Needed: the main moulding of a hand-launched drone's detachable right wing. Datum: aircraft nose, chord plane; x right, s aft, mm.

- Leading and trailing edge, thickness: s 144 and 461, 30 at x = 150; 372 and 629, 26 at x = 470; 479 and 665, 11 at the tip, x = 550, which rises 34. Washout 3 degrees, reflex 2.
- Root face x = 153.2, 0.2 off the fin rib that ends the body; ahead of s = 171 both flare outward, 0.35 mm per mm. A root rib 1.5 thick and 10 high lies in it, s 190 to 319. Its magnet cups, 8.6 wide at s = 195 and 296, reach 4.1 into the wing; its sleeves round the struts, 8.7 high, reach 10.
- Carbon frame on the chord plane, put in from below: 5.8 struts at s = 218 (to x = 200) and 312 (to x = 294); a 6 spar, 345 long, swept 35.5 degrees from (184, 225); moulded tees where they meet.
- A separate lower skin closes the wing afterwards.
- The elevon's hinge line starts at x = 153, s = 387, swept 28 degrees, and ends at x = 380. The hub of the servo's horn, 6.8 thick, lies on this line and reaches out of the body to x = 160; the elevon's fitting hooks round its front, up to 6 ahead of the line; the elevon itself starts at x = 164.
- Lift 17 N at 4 g.
- Full sun; fields up to 2,000 m.
- Foam: 150 g/l, 3 mm minimum.
- 1,000 a year.

At 150 g/l a solid wing would be far too heavy, so this moulding is an upper skin with webs, open beneath. It is steam-moulded foam, which takes knocks.

The skin is 3.2 mm, near the maker's minimum, and grows to 3.7 mm along the crest. Nine fore-and-aft webs, 39 mm apart, tie it to the lower skin. They thicken from 3.2 mm at their free edge by 1 degree a side, so the mould draws.

Further webs follow struts and spar. Upright, these, the cells' outer walls, the pockets and the root's recess would drag on the core that forms them from below, so they get the same 1 degree. Webs and walls thicken toward the upper skin and keep at least 3 mm at their free edge, save at one spot; pockets and recess have their parts' size at the roof and widen downward. The spot is the corner of the notch for the elevon's fitting, at x = 164, s = 384.5: only 1.4 mm of foam parts it from the cell, less than the 3 mm minimum. Before the mould is cut, the cell's slanting wall there must move 2 mm into the cell. Grooves with round floors, 0.1 mm wider than the rods, are open below, so the whole carbon frame drops in and is bonded. Pockets take the tees, and the root is recessed for its rib.

Sealed cells would bulge in the sun or at height. The inner ones breathe along the rod grooves to the root. The two outermost webs lie beyond the spar's reach, so each has a notch of 4 x 3 mm.

CAD program (build123d, mm):

```python
"""Right wing. The origin is the aircraft's nose, on the chord plane. Y points forward: a station, the brief's s, lies at -Y."""

import math
from functools import cache
from build123d import *

HALF_SPAN = 550
EDGE = 3.6  # trailing edges, thickened to fill the foam mould
DRAFT = 1
CLEAR = 70  # reaches past the skin, up or down
SKIN, STOUT_WEB, CREST = 3.2, 3.6, 0.5
BREATHER = (4, 3)
TIP_BREATHER = 480
WING = [(150, 144, 461, 29, 0), (470, 372, 629, 25, 0), (480, 379, 634, 24, 1), (495, 391, 641, 22, 5), (510, 406, 648, 19, 13),
        (525, 427, 654, 16, 21), (540, 456, 661, 12, 29), (HALF_SPAN + 2, 484, 666, 10, 35)]
WING_SECTIONS = (150, 190, 230, 270, 310, 350, 385, 415, 438, 455, 468, 480, 492, 503, 514, 524, 534, 543, WING[-1][0])
TIP_TOE = 7  # the tip's edge runs in by this much toward its front
CAMBER, REFLEX, WASHOUT = 0.17, 2, 3
RIB_IN = 144
RIB_OUT = 153
RIB_KINK = 171
RIB_FLARE = 0.35
GATE_RELIEF = 0.8
WING_GAP = 0.2
WING_MAGNET = (6, 3)
TUBES = (218, 312)
STRUT_D = 5.8
SPAR_ROOT = 174
SPAR_SWEEP = 35.5
SPAR_LENGTH = 345
SPAR_D = 6
FRONT_STRUT_TO = 200
TEE_D, TEE_BACK, TEE_AHEAD, TEE_STOP, TEE_BRANCH = 8.6, 8, 22, 12, 30
SLEEVE_LENGTH, ROOT_WEB, ROOT_HALF = 10, 1.5, 5
WING_MAGNETS, ROOT_END, ROOT_GATE = (195, 296), 314, (265, 4)  # the root rib's gate: station and width
PANEL = [(150, 0.026, 0.87), (470, 0.028, 0.87), (495, 0.032, 0.86), (520, 0.048, 0.82), (539, 0.08, 0.75)]  # lower skin: x, from and to in parts of the chord
WING_WEBS = range(193, 510, 39)
SPAR_CROSSING = SPAR_ROOT + (TUBES[1] - TUBES[0]) / math.tan(math.radians(SPAR_SWEEP))
HINGE_STATION = 387
HINGE_SWEEP = 28
ELEVON_END = 380
ELEVON_SLOT = 2
HINGE_GAP = 0.6
ELEVON_ROOT = [(11, -5), (11, 13), (7, 17), (7, 53), (45, 107)]
UP, DOWN = (0, 0, 1), (0, 0, -1)
CUT, KEEP = Mode.SUBTRACT, Mode.INTERSECT


def sin(degrees):
    return math.sin(math.radians(degrees))


def cos(degrees):
    return math.cos(math.radians(degrees))


def tan(degrees):
    return math.tan(math.radians(degrees))


def plan(points, z, radius=0):
    """A level outline through places (x, station)."""
    area = sum(b[0] * a[1] - a[0] * b[1] for a, b in zip(points, [*points[1:], points[0]]))
    face = Face(Wire.make_polygon([(x, -station, z) for x, station in (points if area > 0 else points[::-1])]))
    return face.fillet_2d(radius, face.vertices()) if radius else face


def inset(points, gap):
    """An outline that runs aft on its right side, drawn in by a gap."""
    corners = [Vector(p) for p in points]
    normals = [Vector(a.Y - b.Y, b.X - a.X).normalized() for a, b in zip(corners, corners[1:] + corners[:1])]
    moved = [p + (m + n) * (gap / (1 + m.dot(n))) for p, m, n in zip(corners, normals[-1:] + normals[:-1], normals)]
    return [(p.X, p.Y) for p in moved]


def pad(x, station, z, width, length, radius=0):
    return plan([(x + i * width / 2, station + k * length / 2) for i, k in ((-1, -1), (1, -1), (1, 1), (-1, 1))], z, radius)


def web(start, end, edge, way):
    """A foam web between two places (x, station). It thickens from its free edge at that height toward the skin above (1) or below (-1)."""
    a, b = (Vector(x, -station, edge) for x, station in (start, end))
    out, root = (b - a).cross(Vector(UP)).normalized(), a + Vector(UP) * way * CLEAR
    thin, thick = out * SKIN / 2, out * (SKIN / 2 + CLEAR * tan(DRAFT))
    return Solid.extrude(Face(Wire.make_polygon([a - thin, a + thin, root + thick, root - thick])), b - a)


def by_hinge(points):
    return [(RIB_OUT + out, HINGE_STATION + aft) for out, aft in points]


def rib_line(x):
    """A face of the body's fin rib, beside the wing's root, from nose to tail: it flares out near the leading edge."""
    return [(x + RIB_FLARE * 60, RIB_KINK - 60), (x, RIB_KINK), (x, 700)]


def curve(rows, at):
    """The row at a place between the given rows, on curves that pass through them and never overshoot."""
    def rate(i, c):
        return (rows[i + 1][c] - rows[i][c]) / (rows[i + 1][0] - rows[i][0])

    def slope(i, c):
        a, b = rate(max(i - 1, 0), c), rate(min(i, len(rows) - 2), c)
        return 2 * a * b / (a + b) if a * b > 0 else 0

    k = max(0, min(len(rows) - 2, sum(r[0] <= at for r in rows) - 1))
    step = rows[k + 1][0] - rows[k][0]
    t = max(0, min(1, (at - rows[k][0]) / step))
    return [(1 + 2 * t) * (1 - t) ** 2 * rows[k][c] + t * t * (3 - 2 * t) * rows[k + 1][c]
            + step * t * (1 - t) * ((1 - t) * slope(k, c) - t * slope(k + 1, c)) for c in range(1, len(rows[0]))]


def ease(at, start, end):
    t = max(0, min(1, (at - start) / (end - start)))
    return t * t * (3 - 2 * t)


def aerofoil(part, thick, side):
    """Height of the upper (1) or depth of the lower (-1) skin at a part of the chord."""
    half = 1.5 * thick * math.sqrt(part) * (1 - part) * (1 - 0.45 * part) + EDGE / 2 * part
    return half + side * CAMBER * thick * 6.75 * part * (1 - part) ** 2


def round_the_chord(count):
    """Side and part of the chord, from the upper trailing edge round the nose to the lower one, closest at the nose."""
    return [(1 if k < 0 else -1, 1.25 * (k / count) ** 2 / (abs(k) / count + 0.25)) for k in range(-count, count + 1)]


def closed(points):
    return Wire([Edge.make_spline([Vector(p) for p in points], parameters=list(range(len(points)))), Edge.make_line(points[-1], points[0])])


def lining(height, side, sections, wall):
    """All that lies within the upper (1) or lower (-1) skin by more than a wall. Each section is a list of places (x, station)."""
    def section(places, at_end):
        points = []
        for x, station in places:
            slope = 0 if at_end else height(x - 0.05, station, side) - height(x + 0.05, station, side)
            normal = Vector(slope, height(x, station + 0.05, side) - height(x, station - 0.05, side), 0.1).normalized()
            points.append(Vector(x, -station, height(x, station, side)) - normal * side * wall)
        feet = [Vector(p.X, p.Y, -side * CLEAR) for p in (points[-1], points[0])]
        return Wire([Edge.make_spline(points, parameters=list(range(len(points)))), *Wire.make_polygon([points[-1], *feet, points[0]], close=False).edges()])

    return Solid.make_loft([section(places, places in (sections[0], sections[-1])) for places in sections])


def spaced(front, back, count):
    """Stations that lie closest at the front."""
    return [front + (back - front) * (k / count) * (k / count + 0.15) / 1.15 for k in range(count + 1)]


def wing_row(x):
    (x0, *root), (x1, *bend) = WING[:2]
    return [a + (b - a) * (x - x0) / (x1 - x0) for a, b in zip(root, bend)] if x <= x1 else curve(WING, x)


def wing_chord(x, station):
    """Height of the wing's chord: the tip's rise, the washout and the reflex."""
    _, back, _, rise = wing_row(x)
    hinge = HINGE_STATION + (x - RIB_OUT) * tan(HINGE_SWEEP)
    twist = WASHOUT * (x - RIB_OUT) / (HALF_SPAN - RIB_OUT)
    return rise + (station - hinge) * tan(twist) + REFLEX * (max(station - hinge, 0) / (back - hinge)) ** 2


def wing_height(x, station, side):
    front, back, thick, _ = wing_row(x)
    return wing_chord(x, station) + side * aerofoil(min(1, (station - front) / (back - front)), thick, side)


@cache
def wing_skin():
    def section(x):
        front, back = wing_row(x)[:2]
        stations = [(side, front + part * (back - front)) for side, part in round_the_chord(14)]
        return closed([(x, -station, wing_height(x, station, side)) for side, station in stations])

    return Solid.make_loft([section(x) for x in WING_SECTIONS])


@cache
def wing_lining(side, wall=SKIN):
    """The upper skin is stouter along its crest."""
    def height(x, station, side):
        front, back = wing_row(x)[:2]
        part = (station - front) / (back - front)
        return wing_height(x, station, side) - CREST * (side > 0) * (ease(part, 0.15, 0.3) - ease(part, 0.42, 0.57))

    sections = [[(x, s) for s in spaced(wing_row(x)[0] + 4, wing_row(x)[1] - 10, 14)] for x in (RIB_IN, *WING_SECTIONS[1:-1], HALF_SPAN)]
    return lining(height, side, sections, wall)


def spar_frame():
    """X outward along the right spar, from where its line crosses the front strut."""
    return Plane(origin=(SPAR_ROOT, -TUBES[0], 0), x_dir=(cos(SPAR_SWEEP), -sin(SPAR_SWEEP), 0))


def tee_places():
    """The right wing's tees: the spar ends in the front one and runs through the rear one."""
    return [Location((SPAR_ROOT, -TUBES[0], 0)),
            Plane(origin=(SPAR_CROSSING, -TUBES[1], 0), x_dir=(-cos(SPAR_SWEEP), sin(SPAR_SWEEP), 0), z_dir=DOWN).location]


def rod_groove(frame, start, end, d):
    """A groove with a round floor for a rod along the frame's X, open to the underside."""
    r = d / 2 + 0.05
    rim = Wire([Edge.make_three_point_arc((start, -r, 0), (start, 0, r), (start, r, 0)),
                *Wire.make_polygon([(start, r, 0), (start, r + 0.5, -20), (start, -r - 0.5, -20), (start, -r, 0)], close=False).edges()])
    return frame * Solid.extrude(Face(rim), (end - start, 0, 0))


def panel_rim():
    """The lower skin's seam: out along the leading edge, round the tip and in to the elevon's slot."""
    def at_part(x, part):
        front, back = wing_row(x)[:2]
        return x, front + part * (back - front)

    return [*(at_part(x, part) for x, part, _ in PANEL), *(at_part(x, part) for x, _, part in PANEL[:0:-1]), at_part(ELEVON_END, PANEL[0][2])]


def panel_zone():
    rim = panel_rim()
    with BuildPart() as zone:
        extrude(plan([*rim, (rim[0][0], rim[-1][1])], -30), CLEAR + 10)
        add(wing_lining(-1), mode=CUT)
    return zone.part


@cache
def wing_blank():
    """The right wing as one solid, with the seat for its root rib."""
    slot, notch = ELEVON_END + ELEVON_SLOT, ELEVON_ROOT[0][0]
    with BuildPart() as blank:
        add(wing_skin())
        extrude(plan([*rib_line(RIB_OUT + WING_GAP)[:2], *by_hinge([(WING_GAP, -8), (notch, -2.5)]), hinge_face(RIB_OUT + notch), hinge_face(slot),
                      (slot, 700), (HALF_SPAN + TIP_TOE / 6, 700), (HALF_SPAN - 2 * TIP_TOE, 245)], -CLEAR), 2 * CLEAR, mode=KEEP)
        extrude(pad(RIB_OUT, (WING_MAGNETS[0] + ROOT_END) / 2, ROOT_HALF, 2 * (WING_GAP + ROOT_WEB), ROOT_END - WING_MAGNETS[0] + 2 * ROOT_HALF + 0.4),
                20 + ROOT_HALF, dir=DOWN, taper=-DRAFT, mode=CUT)
    return blank.part


def hinge_face(x):
    return x, HINGE_STATION + (x - RIB_OUT) * tan(HINGE_SWEEP) - HINGE_GAP / cos(HINGE_SWEEP)


@cache
def make_right_wing():
    root, slot, rim = RIB_OUT + WING_GAP + ROOT_WEB, ELEVON_END + ELEVON_SLOT, panel_rim()
    strut_ends = (FRONT_STRUT_TO + 0.5, SPAR_CROSSING - TEE_STOP)
    low = -13  # just under the lowest free edge; from here up, outer walls and spar web thicken for draft
    # Cells between the webs that carry both skins, and webs that the carbon tubes are bonded to
    cells = [(root + 3, rim[0][1] + 5.5), *rim[1:-1], (slot, rim[-1][1] + 1), hinge_face(slot), hinge_face(root + 20), *by_hinge([(root - RIB_OUT, -9)]), (root, RIB_KINK)]
    with BuildPart() as hollow:
        add(wing_lining(1))
        add(Solid.make_loft([plan(inset(cells, SKIN + (z - low) * tan(DRAFT)), z).outer_wire() for z in (low, CLEAR)]), mode=KEEP)
        add([web((x, 100), (x, 700), wing_chord(x, wing_row(x)[0]) - wing_row(x)[2] / 3, 1) for x in WING_WEBS], mode=CUT)
        for station, end in zip(TUBES, strut_ends):
            # From the strut's axis up: its groove takes all that lies below
            extrude(pad((RIB_OUT + end) / 2, station, 0, end - RIB_OUT, STOUT_WEB), CLEAR, taper=-DRAFT, mode=CUT)
        extrude(spar_frame() * pad(TEE_STOP + SPAR_LENGTH / 2 + 2, 0, low, SPAR_LENGTH + 4, SKIN), CLEAR, taper=-DRAFT, mode=CUT)
    with BuildPart() as wing:
        add(wing_blank())
        add(panel_zone(), mode=CUT)
        add(hollow.part, mode=CUT)
        # Grooves for magnets, struts, spar and tees, and a relief for the vestige of the root rib's gate. All widen downward for draft
        extrude(pad(RIB_OUT, ROOT_GATE[0], ROOT_HALF + GATE_RELIEF, 2 * ROOT_WEB, ROOT_GATE[1] + 2), ROOT_HALF + GATE_RELIEF, dir=DOWN, taper=-DRAFT, mode=CUT)
        for station in WING_MAGNETS:
            extrude(pad(RIB_OUT, station, ROOT_HALF + 0.1, 2 * (WING_MAGNET[1] + 4), 2 * ROOT_HALF), 20 + ROOT_HALF, dir=DOWN, taper=-DRAFT, mode=CUT)
        for place in tee_places():
            corners = [(place * Location((x, y, 0))).position for x, y in tee_outline(TEE_D / 2 + 0.4)]
            extrude(plan([(p.X, -p.Y) for p in corners], TEE_D / 2), 20 + TEE_D / 2, dir=DOWN, taper=-DRAFT, mode=CUT)
        for station, end in zip(TUBES, strut_ends):
            add(rod_groove(Plane(origin=(0, -station, 0)), RIB_OUT - 1, end + 0.1, STRUT_D), mode=CUT)
            add(rod_groove(Plane(origin=(0, -station, 0)), RIB_OUT - 1, RIB_OUT + SLEEVE_LENGTH + 5, TEE_D + 2), mode=CUT)
        add(rod_groove(spar_frame(), TEE_STOP - 1, TEE_STOP + SPAR_LENGTH + 0.5, SPAR_D), mode=CUT)
        # The cells breathe along these grooves to the root, and the two beyond the spar through their webs
        for x in WING_WEBS[-2:]:
            roof = wing_height(x, TIP_BREATHER, -1) + SKIN + BREATHER[1]
            extrude(pad(x, TIP_BREATHER, roof, 2 * SKIN, BREATHER[0]), BREATHER[1] + SKIN, dir=DOWN, taper=-DRAFT, mode=CUT)
    return wing.part


def tee_outline(r):
    """Round a spar tee in its own plane, at r from both tubes."""
    end = Vector(cos(SPAR_SWEEP), -sin(SPAR_SWEEP)) * (TEE_BRANCH + 0.4)
    out = Vector(sin(SPAR_SWEEP), cos(SPAR_SWEEP)) * r
    return [(-TEE_BACK - 0.4, r), (TEE_AHEAD + 0.4, r), (TEE_AHEAD + 0.4, -r), ((end + out).X, (end + out).Y), ((end - out).X, (end - out).Y),
            (r * tan(SPAR_SWEEP / 2) * -1, -r), (-TEE_BACK - 0.4, -r)]


result = make_right_wing()
```
